A freezer without a drain collects its meltwater, up to 2 litres a day, in this part, where wicks lift it into air warmed to about 50 °C. Measured from the cabinet's centreline, front face and floor, it rests on four rivet heads at z 98, at x ±140, y 596 and 666; water drips in at x -55, y 662 from z 190; and the wick pack, 256 × 120 and 130 mm high, stands centred at x 112, y 638. The space runs from y 554 to 743 and x -235 to 322, and staff draw the full pan out at the rear, level, over a kerb whose top is at z 107; 3,000 a year.

It should hold a whole day's water even if none evaporates. An inside of 446 × 144 × 38 mm gives 2.4 litres, of which the wicks displace only about 0.1.

I choose 2 mm ABS, vacuum-formed over a raised tool. It can't rust, stands 50 °C, and at 3,000 a year the tool costs far less than an injection mould. The process sets the shape: walls lean out by 4°, upright corners have a 16 mm radius outside and the bottom edge 8 mm, so the sheet doesn't thin too much there.

The bottom is 450 × 148 mm. It covers all four rivet heads and leaves the drip point beside the wicks. At 40 mm the pan is low enough to lift over the kerb and slide out under the drain tube. A flat rim stands about 6 mm out all round; it stiffens the thin walls and gives fingers a hold.

The part in CadQuery (millimetres):

```python
"""Condensate pan. Holds 2.4 litres and the wicks, in the condenser's warm air.

The origin is the middle of its underside, which lies at x 60, y 638, z 98 in the cabinet.
"""

import cadquery as cq

PAN_W = 450
PAN_D = 148
PAN_H = 40
PAN_T = 2
PAN_RIM = 9


def pan_body(inset):
    """What the pan's outside holds, or with inset its inside."""
    outline = (
        cq.Sketch()
        .rect(PAN_W - 2 * inset, PAN_D - 2 * inset)
        .vertices()
        .fillet(16 - inset)
    )
    return (
        cq.Workplane("XY", origin=(0, 0, inset))
        .placeSketch(outline)
        .extrude(PAN_H - inset, taper=-4)
        .faces("<Z")
        .edges()
        .fillet(8 - inset)
    )


rim = (
    cq.Workplane("XY", origin=(0, 0, PAN_H - PAN_T))
    .rect(PAN_W + 2 * PAN_RIM, PAN_D + 2 * PAN_RIM)
    .extrude(PAN_T)
)

result = pan_body(0).union(rim).cut(pan_body(PAN_T))
```
